- Holds a drone's lift motor upright on the end of a carbon tube, 50 outside.
- Datum: rotor axis crossing tube axis; x outward, z up. Sizes in mm.
- The tube ends at x = 38. It has 4.1 holes in both sides at x = -2 and 16.
- The motor's carrier sits at z = 35, with a 36 pilot 2 deep and four M5 screws at (±18, ±18).
- An M6 cap screw on the rotor axis, head 10 across, is driven from below before the clamp goes on the tube.
- An end cap meets it at x = 55. Its 49.9 skirt is 16 long, with screws in both sides at x = 47.
- Inboard, a controller ends at x = -47.
- Loads: 390 N up, and up to 24 N m about the rotor axis.
- The motor must come off and go back on upright.
- Outdoors; 2,000 a year.

A carbon tube can't take a motor's screws, so the clamp grips it all round. The section is constant along the tube: a 60 mm ring, a flat seat on top and a lug below. I extrude it in 6061-T6, cut it to 101 mm and mill the rest. Then it is anodised, because bare aluminium corrodes against wet carbon.

The bore is 50.1 mm. An extruded hole can be out by half a millimetre, so I extrude it at 49 mm and bore it to size before the slit is cut. A 2 mm slit and three M4 screws through the lug close it. The tube is held over 84 mm, so 24 N m becomes a couple of about 430 N, taken at two thirds of that length. Four M4 set screws reach into the tube's holes, which sets the motor upright again after a repair.

The bore runs 17 mm past the tube's end and takes the cap's skirt, with two more set screws. An 11 mm hole goes straight through on the rotor axis for the retaining screw and its driver. Long slots through the sides take out metal between the screws.

The model, in CadQuery:

```python
"""Motor clamp."""

import cadquery as cq

CLAMP_D, CLAMP_BORE, CLAMP_FROM, CLAMP_TO = 60, 50.1, -46, 55
CLAMP_TOP, CLAMP_TOP_W, CLAMP_SLIT = 35, 56, 2
CLAMP_LUG_W, CLAMP_LUG_Z, CLAMP_LUG_TO = 16, -40, 36
CLAMP_FOOT_W, CLAMP_FOOT_T, CLAMP_FOOT_FROM = 40, 3, -30
CLAMP_SLOT_XS, CLAMP_SLOT_W, CLAMP_SLOT_L = (-18, 32), 9, 46
CLAMP_NICK_XS, CLAMP_NICK_Z, CLAMP_NICK_L, CLAMP_NICK_W, CLAMP_NICK_DEPTH = (-20, 27), 31.5, 10, 3, 1.5
CLAMP_ARCH, CLAMP_ARCH_H = (-17, 18), 1.5
CLAMP_ACCESS_D = 11  # the rotor's retaining screw and its driver go straight up through the clamp
PINCH_XS, PINCH_Z = (-40, -9, 22), -34.5
KEY_XS, CAP_SCREW_X = (-2, 16), 47
CARRIER_SCREW = 18  # four M5 on a square
CARRIER_PILOT_D, CARRIER_PILOT_H = 36, 2
PITCH = {3: 0.5, 4: 0.7, 5: 0.8, 6: 1, 8: 1.25}
CLEAR = {3: 3.4, 4: 4.5, 5: 5.5, 6: 6.6, 8: 9}
BOTH = (-1, 1)


def mirrored(half):
    """An outline from its +x half."""
    return [*half, *[(-x, y) for x, y in reversed(half)]]


def clamp_section():
    """The motor clamp's extrusion, across y and z."""
    length = CLAMP_TO - CLAMP_FROM
    plane = cq.Workplane("YZ", origin=(CLAMP_FROM, 0, 0))
    top = (
        plane.polyline(mirrored([(CLAMP_TOP_W / 2, CLAMP_TOP), (CLAMP_TOP_W / 2, CLAMP_TOP - 7), (23, CLAMP_TOP - 10), (23, 15)]))
        .close()
        .extrude(length)
    )
    top = top.edges("|X").edges(cq.selectors.BoxSelector((-100, -24, CLAMP_TOP - 11), (100, 24, CLAMP_TOP - 9))).fillet(2)
    top = top.edges("|X and (>Y or <Y)").fillet(1)
    lug = (
        plane.polyline(mirrored([
            (CLAMP_LUG_W / 2, -20),
            (CLAMP_LUG_W / 2, CLAMP_LUG_Z),
            (CLAMP_FOOT_W / 2, CLAMP_LUG_Z),
            (CLAMP_FOOT_W / 2, CLAMP_LUG_Z - CLAMP_FOOT_T),
        ]))
        .close()
        .extrude(length)
        .edges("|X and (not >Z)")
        .fillet(1)
    )
    bore = plane.circle(CLAMP_BORE / 2).extrude(length)
    return plane.circle(CLAMP_D / 2).extrude(length).union(top).union(lug).cut(bore)


def trim(x0, x1, z1):
    """A cutter across the clamp, from below it up to z1."""
    z0 = -60
    return (
        cq.Workplane("XY")
        .box(x1 - x0, 2 * CLAMP_D, z1 - z0)
        .edges("|Y")
        .fillet(5)
        .translate(((x0 + x1) / 2, 0, (z0 + z1) / 2))
    )


part = clamp_section()

slots = (
    cq.Workplane("XZ")
    .pushPoints([(x, 0) for x in CLAMP_SLOT_XS])
    .slot2D(CLAMP_SLOT_L, CLAMP_SLOT_W, 90)
    .extrude(CLAMP_D, both=True)
)
part = (
    part.cut(slots)
    .cut(trim(CLAMP_LUG_TO, CLAMP_TO + 10, -CLAMP_D / 2 - 0.2))
    .cut(trim(CLAMP_FROM - 10, CLAMP_FOOT_FROM, CLAMP_LUG_Z + 1.2))
    .cut(trim(*CLAMP_ARCH, CLAMP_LUG_Z - CLAMP_FOOT_T + CLAMP_ARCH_H))
)

for j in BOTH:
    nicks = (
        cq.Workplane("XZ")
        .workplane(offset=j * (CLAMP_TOP_W / 2 - CLAMP_NICK_DEPTH))
        .pushPoints([(x, CLAMP_NICK_Z) for x in CLAMP_NICK_XS])
        .slot2D(CLAMP_NICK_L, CLAMP_NICK_W)
        .extrude(j * CLAMP_D / 2)
    )
    part = part.cut(nicks)

slit = cq.Workplane("XY").box(CLAMP_TO - CLAMP_FROM, CLAMP_SLIT, CLAMP_D).translate(((CLAMP_FROM + CLAMP_TO) / 2, 0, -CLAMP_D / 2))
part = part.cut(slit)

# Threads are at their major diameter; a blind one has its tap drill three pitches deeper.
set_holes = (
    cq.Workplane("XZ")
    .pushPoints([(x, 0) for x in (*KEY_XS, CAP_SCREW_X)])
    .circle(4 / 2)
    .extrude(CLAMP_D / 2 + 0.5, both=True)
)
pinch = cq.Workplane("XZ").pushPoints([(x, PINCH_Z) for x in PINCH_XS])
pinch_holes = pinch.circle(CLEAR[4] / 2).extrude(-CLAMP_LUG_W)
pinch_taps = pinch.circle(4 / 2).extrude(CLAMP_LUG_W)
part = part.cut(set_holes).cut(pinch_holes).cut(pinch_taps)

result = (
    part.copyWorkplane(cq.Workplane("XY", origin=(0, 0, CLAMP_TOP)))
    .pushPoints([(0, 0)])
    .hole(CARRIER_PILOT_D, CARRIER_PILOT_H + 0.5)
    .pushPoints([(0, 0)])
    .hole(CLAMP_ACCESS_D)
    .rarray(2 * CARRIER_SCREW, 2 * CARRIER_SCREW, 2, 2)
    .hole(5, 10)
    .rarray(2 * CARRIER_SCREW, 2 * CARRIER_SCREW, 2, 2)
    .hole(5 - PITCH[5], 10 + 3 * PITCH[5])
)
```
